One hand must seat and free a drive tray against 45 N, using at most 20 N. Datum: mid-width, mid-height, y into the bay.

- Turns 55° on an upright steel pin, up to 2.28 across, at x = 45.7, y = -18.3, between faces at z = ±10.3.
- Bay wall from x = 53: mouth edge at y = -22.3 when home; opening 15 high and 10 long from y = -19.3. Open, the handle must pass the mouth; levering out takes at least 4 mm.
- Shut, it may stand 6 mm out of the mouth. The bezel behind it begins at y = -18.3. From x = 33.7 it slopes out to y = -21.5 at x = 42.5, as two ears that hold the pin; their outer corners, at x = 52.3, are rounded to 5 mm. Between z = ±10.3 it is open back to y = -12 as far as x = 46.2, then slopes to y = -9.2 at x = 48.2; this slope stops the nose at 55°.
- Latch: edge at x = -26.4; two bolts at z = ±8.9 to 10.1 reach x = -24.1, with rear faces at y = -14.6. Closing must push them 2.1 aside.
- A torsion spring of 5 mm bore sits round the pin's upper end.
- Pull of 50 N anywhere; air must pass; V-0; 500 swaps; 200,000 a year.

The nose rubs a steel edge and the hub turns on a steel pin, so I mould the handle in PA6-GF30 V0, which is stiff and wears well.

From pin to tip is 72 mm, and the nose bears 8.5 mm from the pin, so 45 N needs 5.3 N at the tip. The nose hooks 2.7 mm into the wall's opening when shut and swings inside the tray's width when open. In front of the nose, a heel raised at 20° pushes on the mouth and levers the tray out 4.7 mm. It stands 4.2 mm out when shut.

Two hooks reach behind the latch's bolts. Ramps push the bolts aside on closing, and the hooks' tapered backs centre the tip. With the full pull at the tip, each hook takes 28 N, about 43 MPa in its web, which is 1.5 mm thick at the catch.

The bore is 2.4 mm, free on the largest pin. A 4.5 mm sleeve carries the spring. Two windows 12 mm high pass air, with 1.5 mm ribs behind them for stiffness. The hub is cored to keep its walls even.

CAD program (FreeCAD, mm):

```python
"""Handle."""

import FreeCAD as App
import Part
from FreeCAD import Vector
from math import cos, radians, sin, tan

DRAFT = 0.5
PLAY = 0.2
HEIGHT = 26.1
PLATE_Y = -4.4
SHIELD_T = 0.1
BEZEL_W, SIDE_DRAFT = 105.2, 1
BEZEL_BACK, BEZEL_FRONT = PLATE_Y - SHIELD_T, -18.6
EAR_Y = -21.5
EAR_R = 5
ROOM_H = 20.6
CAM_ROOM_Y = -9.2
PIVOT = Vector(45.7, -18.3, 0)
HUB_BORE = 2.4  # clears the pin, which is up to 2.28 across between the ears
FACE_Y, FACE_BACK, EDGE_R = -20.4, BEZEL_FRONT - PLAY, 0.4
WINDOW_H, WINDOW_MOUTH = 12, 15
WINDOW_LAND = 0.9  # the bevel ends in a land that fills
SEAM_X, WINDOW_END, BAR_X, BAR_W, BAR_T = -26.3, 31, 11.9, 3, 1.8
HEEL_X, HEEL_ANGLE, HEEL_TIP, HEEL_END, HEEL_R, HEEL_BLEND = 32, 20, 48.8, 52.2, 0.3, 6
SWING = 55
SPINE_T, SPINE_Y, SPINE_STEP_X = 1.5, -12.8, 36  # two ribs behind the face, which step in toward the hub
CATCH, CATCH_Y, CATCH_LAND, RAMP_ANGLE = 2.1, -14.6, 0.3, 35  # the latch's two bolts lie in front of the handle's two hooks
HOOK_X, HOOK_T, HOOK_LEAD = SEAM_X + CATCH + 2 * PLAY, 1.6, 1.1  # the hooks' tapered backs centre the handle's tip in the bezel
NOSE_X, NOSE_TIP, NOSE_Y, NOSE_FRONT, NOSE_H = 52, 55.7, -15.1, -19.3, 13.2  # the nose hooks into the server's own bay wall
CORE_AT, CORE_D, SLEEVE_D = (49.6, -17.9), 2.5, 4.5  # the hub's coring, and the spring's arbor
UP = Vector(0, 0, 1)


def way(angle):
    return Vector(cos(radians(angle)), sin(radians(angle)), 0)


def side_x(y):
    """The bezel's half width, which falls toward the front."""
    return BEZEL_W / 2 - (BEZEL_BACK - y) * tan(radians(SIDE_DRAFT))


def on_heel(offset, x=None, y=None, facing=-90 - HEEL_ANGLE):
    """The point at x, or at y, of a line at this offset from the pivot, which runs along the heel unless it faces another way."""
    n = way(facing)
    if y is None:
        return x, PIVOT.y + (offset - n.x * (x - PIVOT.x)) / n.y
    return PIVOT.x + (offset - n.y * (y - PIVOT.y)) / n.x, y


EAR_CENTRE = Vector(side_x(EAR_Y + EAR_R) - EAR_R, EAR_Y + EAR_R, 0)
HEEL_IN = (EAR_CENTRE - PIVOT).dot(way(SWING - 90 - HEEL_ANGLE)) + EAR_R + PLAY / 2
FLANK = CAM_ROOM_Y - PIVOT.y - 0.3
CAM = [(42.3, -23), (42.4, NOSE_Y, 2.5),
       (*on_heel(FLANK, y=NOSE_Y, facing=90 - SWING), 0.5), (*on_heel(FLANK, x=NOSE_TIP, facing=90 - SWING), 0.5),
       (NOSE_TIP, NOSE_FRONT, 0.5), (NOSE_X - 0.4, NOSE_FRONT, 0.5), (50.2, -21.4, 3), (46.5, -21.6, 0.5), (46.5, -24.3)]


def drawn_in(length):
    """How far a drafted side moves inward over this length."""
    return length * tan(radians(DRAFT))


def prism(points, along):
    """The polygon through points, extruded along a vector."""
    return Part.Face(Part.makePolygon([*points, points[0]])).extrude(along)


def outline(corners, z=0, inset=0):
    """A wire through corners, each with its radius if it is rounded; an inset moves the sides of a clockwise one inward."""
    points = [Vector(c[0], c[1], z) for c in corners]
    runs = []
    for corner, p, before, after in zip(corners, points, points[-1:] + points[:-1], points[1:] + points[:1]):
        u, v = (before - p).normalize(), (after - p).normalize()
        m, n = UP.cross(u), v.cross(UP)
        if len(corner) == 3:
            radius, half = corner[2], u.getAngle(v) / 2
            setback = radius / tan(half)
            middle = p + (u + v).normalize() * (radius / sin(half) - radius)
            runs.append([p + u * setback + m * inset, middle + (m + n).normalize() * inset, p + v * setback + n * inset])
        else:
            runs.append([p + (m + n) * (inset / (1 + m.dot(n)))])
    edges = []
    for run, following in zip(runs, runs[1:] + runs[:1]):
        if len(run) == 3:
            edges.append(Part.Arc(*run).toShape())
        edges.append(Part.LineSegment(run[-1], following[0]).toShape())
    return Part.Wire(edges)


def window(x0, x1):
    """The bevelled opening in the face of handle and latch."""
    half = [(FACE_Y, WINDOW_MOUTH / 2), (FACE_BACK - WINDOW_LAND, WINDOW_H / 2), (FACE_BACK, WINDOW_H / 2)]
    return prism([Vector(x0, y, z) for y, z in [*[(y, -z) for y, z in half], *half[::-1]]], Vector(x1 - x0, 0, 0))


def section_at(y, section):
    """The corners at y of a rib with this section, given counterclockwise, at the back of the face."""
    inset = drawn_in(y - FACE_BACK)
    corners = [Vector(x, y, z) for x, z in section]
    inward = [Vector(0, -1, 0).cross(q - p).normalize() for p, q in zip(corners, corners[1:] + corners[:1])]
    return [p + (m + n) * (inset / (1 + m.dot(n))) for p, m, n in zip(corners, inward[-1:] + inward[:-1], inward)]


def rib(plan, section):
    """A rib behind the handle's face, from its outlines as seen from above and from the front; it tapers toward the back."""
    back = section_at(SPINE_Y, section)
    front = section_at(min(y for _, y in plan), section)
    web = Part.makeLoft([Part.makePolygon([*loop, loop[0]]) for loop in (back, front)], True, True)
    return web.common(prism([Vector(x, y, -HEIGHT) for x, y in plan], Vector(0, 0, 2 * HEIGHT)))


tip, sill = SEAM_X + PLAY / 2, WINDOW_H / 2
hub_end, in_hub, hub_sill = ROOM_H / 2 - PLAY - 0.1, PIVOT.x - 1.5, NOSE_H / 2 - SPINE_T - 0.1
ramp_end = tip + (SPINE_Y - CATCH_Y) * tan(radians(RAMP_ANGLE))
spine = [(HOOK_X + HOOK_T / 2, sill), (WINDOW_END, sill), (SPINE_STEP_X, hub_sill), (PIVOT.x, hub_sill)]

# The face and its heel
heel_way = way(-90 - HEEL_ANGLE)
heel_along = heel_way.cross(UP)
heel_start = Vector(*on_heel(HEEL_IN, x=HEEL_END), 0) - heel_along * 30
heel_draft = prism(
    [heel_start + heel_way * d + UP * z for d, z in [(0, 0), (drawn_in(HEIGHT), HEIGHT), (-1, HEIGHT), (-1, 0)]],
    heel_along * 60)
face = outline([
    (tip, FACE_BACK), (tip, FACE_Y), (HEEL_X, FACE_Y, HEEL_BLEND),
    (HEEL_TIP, FACE_Y - (HEEL_TIP - HEEL_X) * tan(radians(HEEL_ANGLE))),
    on_heel(HEEL_IN, x=HEEL_END), on_heel(HEEL_IN, y=FACE_BACK)])
handle = Part.Face(face).extrude(Vector(0, 0, HEIGHT / 2)).cut(heel_draft)
heel_edge = max(handle.Edges, key=lambda e: e.CenterOfMass.x)
handle = handle.makeFillet(HEEL_R, [heel_edge])
front_middle = Vector(0, FACE_Y, HEIGHT / 2)
front_edge = min(handle.Edges, key=lambda e: (e.CenterOfMass - front_middle).Length)
handle = handle.makeFillet(EDGE_R, [front_edge])
handle = handle.cut(window(tip, WINDOW_END))
handle = handle.fuse(
    rib([(tip, FACE_BACK), on_heel(HEEL_IN + 0.5, y=FACE_BACK), on_heel(HEEL_IN + 0.5, x=in_hub), (in_hub, NOSE_Y - 1),
         (WINDOW_END, SPINE_Y), (tip, SPINE_Y)], [*spine, *[(x, z + SPINE_T) for x, z in spine[::-1]]]))

# The hook lies behind the latch's bolt, and its ramp runs right to its edge
handle = handle.fuse(
    rib([(HOOK_X, FACE_BACK), (HOOK_X + HOOK_T, FACE_BACK), (HOOK_X + HOOK_T - 0.1, SPINE_Y), (ramp_end, SPINE_Y), (tip, CATCH_Y), (HOOK_X, CATCH_Y)],
        [(tip - 1, sill), (BAR_X, sill), (BAR_X, hub_end), (tip - 1, hub_end)]))
handle = handle.cut(prism(
    [Vector(tip, CATCH_Y + CATCH_LAND, hub_end), Vector(tip, SPINE_Y, hub_end - HOOK_LEAD), Vector(tip, SPINE_Y, hub_end)],
    Vector(HOOK_X + HOOK_T - tip, 0, 0)))
handle = handle.fuse(handle.mirror(Vector(0, 0, 0), UP))
tie_h = WINDOW_H + SPINE_T
handle = handle.fuse(Part.makeBox(BAR_W, BAR_T, tie_h, Vector(BAR_X - BAR_W / 2, FACE_BACK, -tie_h / 2)))
handle = handle.fuse(
    Part.makeBox(HOOK_T - 0.3, SPINE_Y - CATCH_Y, tie_h, Vector(HOOK_X + 0.15, CATCH_Y, -tie_h / 2)))  # ties the hooks

# Hub and cam nose: the hub runs on down to the lower ear, and above it a sleeve carries the spring
for length in (NOSE_H / 2, -hub_end):
    handle = handle.fuse(Part.makeLoft([outline(CAM), outline(CAM, length, drawn_in(abs(length)))], True, True))
sleeve_h = hub_end - NOSE_H / 2
handle = handle.cut(prism(
    [Vector(NOSE_X, EAR_Y - 1, -hub_end), Vector(NOSE_X + drawn_in(sleeve_h), EAR_Y - 1, -NOSE_H / 2),
     Vector(BEZEL_W, EAR_Y - 1, -NOSE_H / 2), Vector(BEZEL_W, EAR_Y - 1, -hub_end)],
    Vector(0, CAM_ROOM_Y - (EAR_Y - 1), 0)))
handle = handle.fuse(
    Part.makeCone(SLEEVE_D / 2, SLEEVE_D / 2 - drawn_in(sleeve_h), sleeve_h, PIVOT + UP * (NOSE_H / 2)))
for end in (1, -1):
    handle = handle.cut(
        Part.makeCone(CORE_D / 2, CORE_D / 2 - drawn_in(hub_end - 1), hub_end - 1,
                      Vector(*CORE_AT, end * hub_end), Vector(0, 0, -end)))
handle = handle.cut(Part.makeCylinder(HUB_BORE / 2, 2 * HEIGHT, PIVOT - UP * HEIGHT))

result = handle.removeSplitter()
Part.show(result)
```
